- Closes the operator's side of a welded control cabinet and carries its controls.
- Frame opening: 620 wide × 556 high, in 40 mm steel tube. Datum: its centre, u toward the cabinet's front, v up.
- Emergency stop, 22 mm, at (230, 220). Key switch, 22 mm with a locating lug, at (230, 140).
- Main switch at (120, 220): 10 mm spindle way, M4 screws on 36 × 36.
- Sockets: 28.6 mm body at (20, 220), M3 on 29.4 square; 19 mm body at (−60, 220), M3 on 23 square.
- Brake release unit, 96 × 30 body, at (−180, 220), M4 screws 55 to each side.
- 120 mm fan at (−120, −170), M4 on 105 square, drawing air in through a louvred guard with a filter mat, 126 square, which the same screws hold on the panel's outside.
- A 1.3 kg pendant hangs by a 66 mm pot magnet at (30, 10).
- Dusty indoor room; 200 a year.

The pendant's magnet settles the material: the panel must be steel, as aluminium would not hold it. I use 1.5 mm DC01 sheet. A sheet of 620 × 556, just as large as the opening, would have no play and jam in any frame that comes out a little small. So mine is 618 × 554; that leaves 1 mm on each side, which the weld to the tubes closes.

All openings are cut by laser in one setting, so their number costs little and no punch is needed. The round bodies get 0.3 to 0.7 mm of play. The key switch's hole has a 3.2 mm notch, which stops the switch from turning with its key. The release unit gets a 97 × 31 window.

For the fan I cut 13 slots inside a 115 mm circle rather than one large hole, so the sheet itself keeps fingers out. Slots of 4.5 mm at 8 mm pitch leave bars of 3.5 mm and about 5,400 mm² for air. The middle stays plain for the magnet.

The part in CadQuery (millimetres):

```python
"""Left panel."""

import math
import cadquery as cq

TABLE = 750  # top of the cabinet
CLEAR = {2.5: 2.9, 3: 3.4, 4: 4.5, 5: 5.5, 6: 6.6, 8: 9, 10: 11, 12: 13.5, 16: 17.5}


def grid(du, dv, u=0, v=0):
    return [(u - du / 2, v - dv / 2), (u + du / 2, v - dv / 2), (u + du / 2, v + dv / 2), (u - du / 2, v + dv / 2)]


PENDANT_SHELL = dict(flange=38.1, pitch=29.4, m=3, thread=31.75, lead=1.41, rear=28.6)
GUARD_SHELL = dict(flange=30.2, pitch=23, m=3, thread=22.2, lead=1.27, rear=19)
SOCKET_PLAY = 0.7


def shifted(points, u, v):
    return [(a + u, b + v) for a, b in points]


def socket_screws(shell, place=(0, 0)):
    return grid(shell["pitch"], shell["pitch"], *place)


FRONT = -290
BACK = 410
TUBE = 40
SKIN = 1.5
DECK = 12
FLOOR = 90
UNDER_TOP = TABLE - DECK
RAIL_ZS = (FLOOR + DECK + TUBE / 2, UNDER_TOP - TUBE / 2)
INSIDE_Y = (FRONT + TUBE, BACK - TUBE)
INSIDE_Z = (RAIL_ZS[0] + TUBE / 2, RAIL_ZS[1] - TUBE / 2)
PANEL_PLAY = 1  # on each side, between the sheet and the frame's tubes; the weld closes it
STOP_BUTTON, ISOLATOR, PENDANT, FAN, FAN_SCREWS = (230, 220), (120, 220), (20, 220), (-120, -170), grid(105, 105)
GUARD = (-60, 220)
RELEASE = (-180, 220)
MODE_SWITCH = (230, 140)
ISOLATOR_SCREWS, PENDANT_SCREWS = grid(36, 36), socket_screws(PENDANT_SHELL, PENDANT) + socket_screws(GUARD_SHELL, GUARD)
RELEASE_BODY, RELEASE_SCREWS = (96, 30, 38), [(-55, 0), (55, 0)]


def make_right_panel():
    return (
        cq.Workplane("XY")
        .rect(INSIDE_Y[1] - INSIDE_Y[0] - 2 * PANEL_PLAY, INSIDE_Z[1] - INSIDE_Z[0] - 2 * PANEL_PLAY)
        .extrude(-SKIN)
    )


def air_slots(panel, u, v):
    for row in range(-48, 49, 8):
        half = round(math.sqrt(56**2 - row**2))
        panel = panel.pushPoints([(u, v + row)]).slot2D(2 * half, 4.5).cutBlind(-SKIN)
    return panel


sockets = [([place], shell["rear"] + SOCKET_PLAY) for shell, place in ((PENDANT_SHELL, PENDANT), (GUARD_SHELL, GUARD))]
m4_holes = shifted(ISOLATOR_SCREWS, *ISOLATOR) + shifted(FAN_SCREWS, *FAN) + shifted(RELEASE_SCREWS, *RELEASE)

panel = make_right_panel()
for places, d in (([STOP_BUTTON, MODE_SWITCH], 22.3), ([ISOLATOR], 10), *sockets, (PENDANT_SCREWS, CLEAR[3]), (m4_holes, CLEAR[4])):
    panel = panel.pushPoints(places).circle(d / 2).cutBlind(-SKIN)

notch = cq.Workplane("XY").center(*MODE_SWITCH).rect(3.2, 2 * 12.95).extrude(-SKIN)
notch = notch.intersect(
    cq.Workplane("XY").center(MODE_SWITCH[0], MODE_SWITCH[1] + 12.95 / 2).rect(3.2, 12.95).extrude(-SKIN)
)
panel = panel.cut(notch)  # IEC 60947-5-1 notch

release_opening = (
    cq.Workplane("XY")
    .center(*RELEASE)
    .rect(RELEASE_BODY[0] + 1, RELEASE_BODY[1] + 1)
    .extrude(-SKIN)
    .edges("|Z")
    .fillet(1)
)
panel = panel.cut(release_opening)
panel = air_slots(panel, *FAN)

result = panel
```
